The fixed half of a solar wing's hinge goes on a CubeSat's aluminium end plate. Datum: the hinge's axis and the middle of its length.

The end plate's side edge lies 5 mm inboard of the axis, and its rear face 4.75 mm behind it. The rails end 11.75 mm behind the axis; nothing may pass them. The wing's half has knuckles 5 mm square, from 10 to 17.8 mm each side, for a 2.5 mm pin, and two ears from 29.3 to 40 mm each side. When the wing stands open at 90°, the ears' flat faces must rest 2.5 mm behind the axis. A spring round the pin fills 9.1 mm each side. A flat lead of four wires, about 3 mm wide, crosses in the middle.

Launch loads it with 16 N; the opening wing lands with about 0.05 J. The pin must not wander. Six a year.

Lugs, stop and seat must agree to a tenth of a millimetre, so they are cut in one piece of 6061, and both lugs are reamed in a jig.

A flange 2.5 mm thick lies on the end plate's rear face and ends 4.5 mm short of the rail ends. Two countersunk M2.5 screws hold it, 25 mm each side. A step fills the space beside the plate's edge with 0.1 mm of play, and its front face, 2.5 mm behind the axis, is the wing's stop.

The lugs run from 18 to 29 mm, just outside the knuckles, and are 5 mm square. Between them the step is cut back to 3.8 mm, because the turning knuckles' corners reach 3.5 mm.

The pin slides through one lug at 2.55 mm and is pressed into the other at 2.48 mm, so it needs no ring. A notch 6 mm wide in the middle lets the lead through.

The part in OpenSCAD (millimetres):

```openscad
// Wing hinge.
// Origin on the wing's axis. The pin slides through one lug and is pressed into the other.

$fn = 96;
eps = 0.01;

CLEAR = 2.9;  // clearance hole for an M2.5 thread
TIGHT = -0.02;  // on a dowel's size, for the hole that grips it
EASY = 0.05;  // and for one that it slides in
SAT_L = 340.5;
FOOT = 7;
RIB = [93, 94];
RIB_T = 6;
END_X = SAT_L - FOOT - RIB_T;
LEG = 1.25;  // from a hinge's axis to the face that a spring's leg bears on
KNUCKLE = 2.5;
WING_PIN = 2.5;
WING_AXIS = [END_X + LEG, -51.5];
WING_LUGS = [18, 29];
WING_BASE_SCREWS = [[-41, -25], [-41, 25]];
LEAD_NOTCH = 6;
SINK = 2.24;  // ISO 10642: the head's diameter over the thread's

THREAD = 2.5;
LENGTH = 80;
BASE_T = 2.5;

seat = END_X + RIB_T - WING_AXIS[0];
edge = -RIB[0] / 2 - WING_AXIS[1] - 0.1;
low = WING_LUGS[0];
high = WING_LUGS[1];

function about(size, middle = 0) = [middle - size / 2, middle + size / 2];

// A rectangle over the ranges y and z, with corners of radius r, extruded along x from a to b.
module slab(a, b, y, z, r = 0) {
    translate([a, 0, 0])
        rotate([90, 0, 90])
            linear_extrude(b - a)
                if (r > 0)
                    offset(r = r)
                        translate([y[0] + r, z[0] + r])
                            square([y[1] - y[0] - 2 * r, z[1] - z[0] - 2 * r]);
                else
                    translate([y[0], z[0]])
                        square([y[1] - y[0], z[1] - z[0]]);
}

// A hole along z, through a lug that spans a to b.
module pin_hole(a, b, d) {
    translate([0, 0, a - eps])
        cylinder(d = d, h = b - a + 2 * eps);
}

// A hole along x from a to b, with a 90 degree countersink at b.
module sunk_hole(a, b, d, sink) {
    depth = (sink - d) / 2;
    rotate([0, 90, 0]) {
        translate([0, 0, a - eps])
            cylinder(d = d, h = b - a + 2 * eps);
        translate([0, 0, b - depth])
            cylinder(r1 = d / 2, r2 = sink / 2 + eps, h = depth + eps);
    }
}

module wing_hinge() {
    difference() {
        union() {
            slab(seat, seat + BASE_T, [-4.5, 14.5], about(LENGTH), 1);
            slab(KNUCKLE, seat + eps, [-4.5, edge], about(LENGTH), 1);
            for (z = [[low, high], [-high, -low]])
                slab(-KNUCKLE, KNUCKLE + eps, about(2 * KNUCKLE), z);
        }

        // room between the lugs
        slab(KNUCKLE - eps, 3.8, [-5, edge + eps], about(2 * low));

        // notch for the leads
        slab(KNUCKLE - eps, seat + BASE_T + eps, [-9, edge + 1.6], about(LEAD_NOTCH), 2.1);

        pin_hole(low, high, WING_PIN + EASY);
        pin_hole(-high, -low, WING_PIN + TIGHT);

        for (s = WING_BASE_SCREWS)
            translate([0, s[0] - WING_AXIS[1], s[1]])
                sunk_hole(seat, seat + BASE_T, CLEAR, SINK * THREAD);
    }
}

wing_hinge();
```
